This pin fastens a thin flat link to the end of a body panel on a toy-sized robot car. Pupils push it in and pull it out by hand, many times.

Datum: the panel's end face, where the link lies.
- Panel side: a plain 4.85 mm hole through a block 7.1 mm thick, open behind, with no counterbore at the end face.
- Link side: 3.8 mm thick, with a 4.85 mm hole and a counterbore 6 mm across and 0.9 deep in both faces.
- A wheel turns 5.5 mm from the panel's face, so nothing may stand out of the link.

It carries only hand forces and the tug of two thin leads. It must not rattle or fall out. Indoors; 20,000 a year.

Both ends must snap, but the link leaves the short one only 3.8 mm. Its lips have to close by about 0.38 mm a side to pass the hole. If the prongs started at the collar, they would bend over 2.4 mm and strain by about 1.5 x 1.1 x 0.38 / 2.4² = 11 %, too much for any plastic that must snap repeatedly. So I run the slit through the collar and 1.1 mm into the long end. The bending length becomes 4.3 mm and the strain about 3.4 %, which acetal stands.

The collar, 5.8 mm across and 0.8 high, sits wholly in the link's counterbore, as the panel has none. Ribs 4.94 mm across press in the holes and stop rattle. Lips ramped on both sides let the pin out again.

It is moulded lying in the parting face. Both slits run in the opening direction, and two slides core the 3.1 mm bore.

The part in FreeCAD (millimetres):

```python
"""Link pin. A three-quarter pin: a whole end for a panel, and a short end, slit through the collar, for a link."""

import math
import FreeCAD as App
import Part
from FreeCAD import Vector

SIDES = (-1, 1)
PITCH = 8.0
CBORE_H = 0.9
GRIP = PITCH - CBORE_H  # thickness of the panel's block, behind which the long end's lips catch
PIN_D, PIN_BORE = 4.8, 3.1
RIB_D, RIB_W, RIB_ANGLE, RIB_LEAD = 4.94, 0.7, 40.0, 0.5  # across the friction ribs, which are tight in the hole
COLLAR_D, COLLAR_H = 5.8, 0.8
LIP_OUT, LIP_RAMP, LIP_LEAD = 0.4, 0.3, 0.5  # a ramp on each side: a pin goes in and comes out by hand
LIP_H = LIP_RAMP + LIP_LEAD
LINK_SLIT = (5.2, 2.6)
SHORT_SLIT = (4.8, 2.6)
LINK_T = 3.8


def turned(profile):
    """A body of revolution about z through the points (radius, z)."""
    points = [Vector(x, 0, z) for x, z in profile]
    face = Part.Face(Part.makePolygon(points + points[:1]))
    return face.revolve(Vector(0, 0, 0), Vector(0, 0, 1), 360)


def split_end(slit, length=GRIP):
    """The springy end of a pin from z = 0: two prongs at +y and -y, each with two friction ribs and a lip that catches at length."""
    r, foot, crest = PIN_D / 2, length - LIP_RAMP / 4, RIB_W / 2
    rib = turned([(0, 0), (crest, 0), (crest, length - 2 * RIB_LEAD), (crest / 2, length - RIB_LEAD), (0, length - RIB_LEAD)])
    lip = turned([(0, foot), (r - 1.25 * LIP_OUT, foot), (r, length + LIP_RAMP), (r - LIP_LEAD, length + LIP_H), (0, length + LIP_H)])
    end = Part.makeCylinder(r, length + LIP_RAMP / 2)
    ribs = []
    for s in SIDES:
        for turn in (0, 180):
            a = math.radians(90 + s * RIB_ANGLE + turn)
            ribs.append(rib.translated(Vector(math.cos(a), math.sin(a), 0) * (RIB_D / 2 - crest)))
    lips = [lip.translated(Vector(0, s * LIP_OUT, 0)) for s in SIDES]
    end = end.multiFuse(ribs).multiFuse(lips)
    gap = Part.makeBox(PITCH, slit[1], PITCH, Vector(-PITCH / 2, -slit[1] / 2, length + LIP_H - slit[0]))
    return end.cut(gap).removeSplitter()


short = LINK_T - CBORE_H
long_end = split_end(LINK_SLIT)
short_end = split_end(SHORT_SLIT, short).rotated(Vector(0, 0, 0), Vector(1, 0, 0), 180)
collar = Part.makeCylinder(COLLAR_D / 2, COLLAR_H, Vector(0, 0, -COLLAR_H))
pin = long_end.multiFuse([short_end, collar]).removeSplitter()

pin = pin.cut(Part.makeBox(PITCH, SHORT_SLIT[1], SHORT_SLIT[0], Vector(-PITCH / 2, -SHORT_SLIT[1] / 2, -short - LIP_H)))
pin = pin.cut(Part.makeCylinder(PIN_BORE / 2, 4 * PITCH, Vector(0, 0, -2 * PITCH)))

result = pin.removeSplitter()
Part.show(result)
```
